A walking toy's pelvis holds a two-part box that carries the crank and both hip pins, and this is its right half, 100,000 a year. From the point where crank and waist axes cross (out to the right, y back, z up, mm), the left half meets it at 0 with three 5.2 bosses standing 1.2 proud at y/z −14.2/9.8, 14.8/9.8 and 0/−13; the crank's 6 mm sleeves need support to 25.4 out; 3 mm hip pins lie at y ±10, z −15, with the leg hubs starting 21.1 out; a pawl 2.8 thick, centred 8.4 out, swings on a 2 mm pin at y 9, z 7.3, whose other end stands in a 4.2 boss of the left half that reaches 6.8 out; and the waist post's 10 mm square neck spans z 11.6 to 14 above a wider foot. A tug on the foot puts 440 N on the crank and, against it, 500 N on the front hip pin, both 27.6 out, while a screw boss passes 4.8 above the crank axis and the leg cover 3.5 ahead of the front pin.

All the bores run sideways, so the half is moulded in ABS with the mould opening along the crank, and no slide is needed. Its side wall is 1.6 thick.

The 440 N acts far outside that wall. The crank boss is therefore 11.4 across and runs out to 25.4, close to the load. It is cut flat 4.4 above the axis to pass the screw boss. The front hip boss is 7.6, flat 3.3 ahead of its pin for the leg cover, and the rear one is 6.2. The leg hubs make both stop at 21, so the front pin's 500 N acts 6.6 beyond its boss. A web 2.45 thick at its root, but under the lower screw's well only 2.0 there and 1.8 at its outer end, ties all three together, so they don't bend singly. They may still yield locally at full load, so first shots need a pull test.

The top wall is 2.25 thick and closes round the square neck with 0.15 of play in height, which keys the waist post and holds it down. The pawl's pin sits 2.7 deep in a small outside boss. Three sockets take the left half's bosses, with screws entering from this side.

The part in build123d (millimetres):

```python
"""Hip frame right."""

import math
from collections import namedtuple
from functools import cache
from build123d import *

WAIST_Z = 167
HIP_Z = 135
CRANK_Z = 150
LINK_X, LINK_Y = 27.6, 10  # drive links hang ahead of the waist axis, guide links behind it
WALL = 1.6
DRAFT, PIN_DRAFT = 0.7, 0.55
LEAD_IN = 0.3
PLAY = 0.2  # of a moulded bearing, across
SNUG = 0.1  # round what lies still in a seat
PIN_SEAT, PIN_END = 0.02, 0.7  # round a steel pin in its seat, and beyond its ends: an ISO 2338 pin may be 0.5 too long
PILOT, CLEAR, WELL, BOSS = 2.05, 2.8, 5.5, 5.2
PILOT_DEPTH = 19  # at most, so that its core pin stays stiff
BOSS_SPIGOT = 1.2  # a boss enters its mate so far, and locates the halves
SCREW_SEAT = BOSS_SPIGOT + WALL  # from the joint to the underside of the head
ARM_SEAM = (-25, -60, 12)  # between these two heights the seam swings so far outward
FRAME_SCREWS = [(-14.2, 9.8), (14.8, 9.8), (0, -13)]
SPIGOT_NECK = 10
NECK_Z = (-6.8, -5.4, -3)  # underside of the foot, of the neck and of the tube
JOURNAL = 6
PIN = 2
FRAME = [(-18.5, 14, 4), (19, 14, 4), (19, 3, 4), (14, -8, 4), (14, -20.8, 4), (-14, -20.8, 4), (-14, -8, 4), (-18.5, 3, 4)]  # from the crank
FRAME_X, HUB_END = 11.6, 14
CRANK_BOSS, HIP_BOSSES = 11.4, (7.6, 6.2)  # round the crank, and round the pins of the drive links and the guide links
BOSS_LIMITS = (-13.3, 20, -20, 4.4)  # from the crank: the bosses are flat in front for the leg's cover, and on top for the pelvis's screws
FRAME_WEB = (0.75, -1.7)  # outside and inside of the web between the bosses, from the lines through their axes
LINK_T = 3.6
LINK_HUB = 13
LINK_PIN = 3
PAWL_AT, PAWL_T = (9, 7.3), 2.8  # its pivot, from its wheel
PAWL_EYE, PAWL_ROOM = 4.2, 0.4  # across its eye, and the gap round that in the hip frame
BACKSTOP_X, BACKSTOP_SEAT, PAWL_PIN = -8.4, 2.7, 12  # the pin enters the wall beside its pawl so far


def tan(degrees):
    return math.tan(math.radians(degrees))


TOP, FRONT, SIDE = Plane.XY, Plane.XZ, Plane.YZ  # heights run up, toward the front, and toward the robot's left
Shell = namedtuple("Shell", "skin room solid hollow", defaults=[None, None])


def box(u0, u1, v0, v1, radius=0):
    return [(u0, v0, radius), (u1, v0, radius), (u1, v1, radius), (u0, v1, radius)]


def around(at, width, height, radius=0):
    return box(at[0] - width / 2, at[0] + width / 2, at[1] - height / 2, at[1] + height / 2, radius)


def contour(outline, grow=0.0):
    """The closed wire through an outline's corners, rounded where they give a radius, and moved outward by grow."""
    points = [Vector(p[0], p[1]) for p in outline]
    way = math.copysign(1, sum(a.cross(b).Z for a, b in zip(points, points[1:] + points[:1])))
    corners = []
    for k, p in enumerate(points):
        before, after = p - points[k - 1], points[(k + 1) % len(points)] - p
        a, b = before.normalized(), after.normalized()
        turn = math.atan2(a.cross(b).Z, a.dot(b))
        corner = p + (a + b).cross(Vector(0, 0, way)) * (grow / (1 + a.dot(b)))
        radius, lead = outline[k][2] if len(outline[k]) > 2 else 0, abs(math.tan(turn / 2))
        if radius:
            radius = max(min(radius, 0.45 * min(before.length, after.length) / lead) + grow * way * math.copysign(1, turn), 0.1)
            corners.append((corner - a * radius * lead, corner + (b - a).normalized() * radius * (1 / math.cos(turn / 2) - 1), corner + b * radius * lead))
        else:
            corners.append((corner,))
    edges = []
    for corner, following in zip(corners, corners[1:] + corners[:1]):
        if len(corner) > 1:
            edges.append(Edge.make_three_point_arc(*corner))
        edges.append(Edge.make_line(corner[-1], following[0]))
    return Wire(edges)


def pad(plane, outline, start, end, draft=DRAFT, true=None, grow=0.0):
    """An outline extruded between two heights over a plane. It narrows toward end by its draft, and has its true size at start, or at the height true."""
    true, way = start if true is None else true, math.copysign(1, end - start)
    first, last = (plane.offset(h) * contour(outline, grow - tan(draft) * (h - true) * way) for h in (start, end))
    return Solid.make_loft([first, last], ruled=True) if draft else Solid.extrude(Face(first), plane.z_dir * (end - start))


def turned(profile, plane=TOP):
    """A profile (along, radius) revolved about a plane's normal."""
    sketch = Plane(plane.origin, x_dir=plane.z_dir, z_dir=plane.z_dir.cross(plane.x_dir))
    return Solid.revolve(Face(sketch * contour(profile)), 360, Axis(plane.origin, plane.z_dir))


def standing(plane, at, start, end):
    return Plane(plane.from_local_coords((*at, start)), x_dir=plane.x_dir * 0.6 + plane.y_dir * 0.8, z_dir=plane.z_dir * math.copysign(1, end - start))


def post(plane, at, diameter, tip, root, bore=0.0, draft=DRAFT):
    """A round boss that widens from its tip to its root. A bore in it has a lead-in, and its true size 3 further in."""
    length, outer = abs(root - tip), diameter / 2
    inside = [(length, 0), (0, 0)]
    if bore:
        depth = min(length - 0.2, PILOT_DEPTH)
        inside = [(length, 0), (depth, 0), *((z, bore / 2 + (3 - z) * tan(PIN_DRAFT)) for z in (depth, LEAD_IN)), (0, bore / 2 + LEAD_IN)]
    return turned([(0, outer), (length, outer + length * tan(draft)), *inside], standing(plane, at, tip, root))


def hole(plane, at, diameter, mouth, floor, lead=LEAD_IN, draft=0.0):
    """What a core pin leaves: a hole with a lead-in at its mouth, and its true size at its floor."""
    depth, radius = abs(floor - mouth), diameter / 2
    wide = radius + depth * tan(draft)
    entry = [(-0.2, wide + lead + 0.2), (lead, wide)] if lead else [(-0.2, wide)]
    return turned([(-0.2, 0), *entry, (depth, radius), (depth, 0)], standing(plane, at, mouth, floor))


def flat_seam(z):
    return 0


def arm_seam(z):
    top, bottom, out = ARM_SEAM
    return out * math.sin(math.pi / 2 * min(max((top - z) / (top - bottom), 0), 1))


def beyond(side, seam=None):
    """All that lies on the other side of a parting: between front and back, or between left and right along a seam."""
    if seam is None:
        return pad(FRONT, around((0, 0), 400, 400), 0, -side * 150, 0)
    with BuildPart() as other:
        with BuildSketch(FRONT):
            with BuildLine():
                top, bottom = (seam(200), 200), (seam(-200), -200)
                if seam is arm_seam:
                    swing = [(seam(z), z) for z in range(ARM_SEAM[0], ARM_SEAM[1] - 1, -5)]
                    Line(top, swing[0])
                    Spline(*swing)
                    Line(swing[-1], bottom)
                else:
                    Line(top, bottom)
                Polyline(bottom, (-side * 200, -200), (-side * 200, 200), top)
            make_face()
        extrude(amount=200, both=True)
    return other.part


def bosses(plane, side, places, joint, spigot=BOSS_SPIGOT):
    """The bosses inside a half. Screws go in from side -1, whose bosses have sockets; those of side +1 enter them."""
    out = []
    for at in places:
        level = joint(at[1])
        if side > 0:
            out.append(post(plane, at, BOSS, level - spigot, level + 45, PILOT))
        else:
            boss = post(plane, at, WELL + 2.6, level, level - 45)
            out.append(boss - hole(plane, at, BOSS + PLAY, level, level - spigot) if spigot else boss)
    return out


def wells(plane, places, joint, seat=SCREW_SEAT):
    """The holes for the screws and their heads."""
    profile = [(0, 0), (0, CLEAR / 2), (seat, CLEAR / 2), (seat, WELL / 2), (45, WELL / 2 + (45 - seat) * tan(DRAFT)), (45, 0)]
    return [turned(profile, standing(plane, at, joint(at[1]), -100)) for at in places]


BACKSTOP_END = WALL - FRAME_X - BACKSTOP_SEAT


@cache
def hip_frame_shell(side):
    """Origin: where the crank crosses the waist axis"""
    hips, inner, neck = [(y, HIP_Z - CRANK_Z) for y in (-LINK_Y, LINK_Y)], FRAME_X - WALL, NECK_Z[1] + WAIST_Z - CRANK_Z
    hub, cam = LINK_X - LINK_HUB / 2 - SNUG, LINK_X - LINK_T / 2 - 2 * PLAY
    web = [(0, 0), hips[0], *((y, z - 2.1) for y, z in hips), hips[1]]  # it ties the bosses of crank and hips together
    limits = pad(SIDE, box(*BOSS_LIMITS), 0, side * LINK_X, true=side * cam)
    with BuildPart() as skin:
        add(pad(SIDE, FRAME, -side * 8, side * FRAME_X, true=0))
        add(pad(SIDE, web, side * inner, side * (hub - 0.5), grow=FRAME_WEB[0]))
        add(pad(SIDE, web, side * FRAME_X, side * hub, -DRAFT, grow=FRAME_WEB[1]), mode=Mode.SUBTRACT)
        add(post(SIDE, (0, 0), CRANK_BOSS, side * cam, side * inner) & limits)
        add(hole(SIDE, (0, 0), JOURNAL + 0.15, side * cam, side * HUB_END, draft=PIN_DRAFT), mode=Mode.SUBTRACT)
        add([post(SIDE, at, diameter, side * hub, side * inner) & limits for at, diameter in zip(hips, HIP_BOSSES)])
        add([hole(SIDE, at, LINK_PIN + PIN_SEAT, side * hub, side * (hub - 0.8)) for at in hips], mode=Mode.SUBTRACT)
        if side < 0:
            add(post(SIDE, PAWL_AT, PIN + 2.6, BACKSTOP_END - PIN_END - 0.9, -inner))
            add(wells(SIDE, FRAME_SCREWS, flat_seam), mode=Mode.SUBTRACT)
    with BuildPart() as room:
        add(pad(SIDE, FRAME, -side * 9, side * inner, true=0, grow=-WALL))
        add(pad(SIDE, box(-30, 30, neck + 0.15, 30), side * 20, -side * 10, true=side * 5), mode=Mode.SUBTRACT)
        add(beyond(side, flat_seam))
        add(pad(SIDE, around((0, neck + 2), SPIGOT_NECK + SNUG, 6), -side, side * (SPIGOT_NECK + SNUG) / 2, true=side * 5))
        add(bosses(SIDE, side, FRAME_SCREWS, flat_seam), mode=Mode.SUBTRACT)
        add(hole(SIDE, (0, 0), JOURNAL + 0.15, side * inner, side * HUB_END, draft=PIN_DRAFT))
        add([hole(SIDE, at, LINK_PIN + PIN_SEAT, side * inner, side * (hub - 0.8), draft=PIN_DRAFT) for at in hips])
        if side > 0:  # the backstop's pin stands in this boss, and its pawl turns between it and the other half's wall
            tip = BACKSTOP_X + PAWL_T / 2 + PLAY
            add(post(SIDE, PAWL_AT, PIN + 2.05, tip, FRAME_X), mode=Mode.SUBTRACT)
            add(hole(SIDE, PAWL_AT, PIN + PIN_SEAT, tip, BACKSTOP_END + PAWL_PIN))
        else:
            add(hole(SIDE, PAWL_AT, PAWL_EYE + 2 * PAWL_ROOM, 0, -inner, 0, PIN_DRAFT))  # the screw's boss stands clear of the pawl
            add(hole(SIDE, PAWL_AT, PIN + 0.05, -inner, BACKSTOP_END - PIN_END, 0.4))
            add([hole(SIDE, at, BOSS + PLAY, 0, -BOSS_SPIGOT, 0) for at in FRAME_SCREWS])
    return Shell(skin.part, room.part)


shell = hip_frame_shell(-1)

with BuildPart() as half:
    add(shell.skin)
    add(shell.room, mode=Mode.SUBTRACT)
    if shell.solid:
        add(shell.solid - shell.hollow)

result = half.part
```
